The removable rear plate of a moving machine hood is 2 mm steel sheet and weighs about 4.5 kg. Besides three screws along its foot it needs four screw points on the hood itself, two under the roof and one at each side, which makes 480 pieces a year. Each piece sits inside the hood's 2 mm steel skin, flush with its rear edge, and takes an M6 screw from behind, 31 mm from the skin's inner face; the carriage accelerates at 0.8 g, about 35 N for the whole plate, and the plate comes off for service.

The load is tiny, so the thread decides the thickness. M6 has a pitch of 1 mm: tapped in 2 mm sheet it would hold by two turns, while a 6 mm tab gives six, which stand repeated removal.

The tab is a plain rectangle, 30 mm wide and 45 mm long. Of that length, 31 mm bridges the distance from skin to screw and 14 mm remains beyond the hole's centre. The 30 mm edge is welded to the skin.

S235 welds readily to the sheet-steel hood. The blank is cut by laser, then drilled and tapped; it has no bend, and the same piece serves roof and sides.

The model, in build123d:

```python
"""Hood tab. The origin is the hole's centre, on the face that the rear plate lies against; the edge at y = 31 is welded to the skin."""

from build123d import *

HOOD_TAB = (30, 45, 6)
HOOD_TAB_HOLE = 31
CUT = Mode.SUBTRACT
HERE = [Location()]


def both(size):
    """The two ends of a size that lies about zero."""
    return (-size / 2, size / 2)


def raised(places, height):
    return [place * Pos(0, 0, height) for place in places]


def block(x, y, z, mode=Mode.ADD):
    with Locations((sum(x) / 2, sum(y) / 2, sum(z) / 2)):
        Box(abs(x[1] - x[0]), abs(y[1] - y[0]), abs(z[1] - z[0]), mode=mode)


def rod(d, start, end, places=HERE, mode=Mode.ADD):
    with Locations(*raised(places, (start + end) / 2)):
        Cylinder(d / 2, abs(end - start), mode=mode)


def bore(d, start, end, places=HERE):
    rod(d, start, end, places, CUT)


width, length, t = HOOD_TAB
with BuildPart() as tab:
    block(both(width), (HOOD_TAB_HOLE - length, HOOD_TAB_HOLE), (0, t))
    bore(6, 0, t)

result = tab.part
```
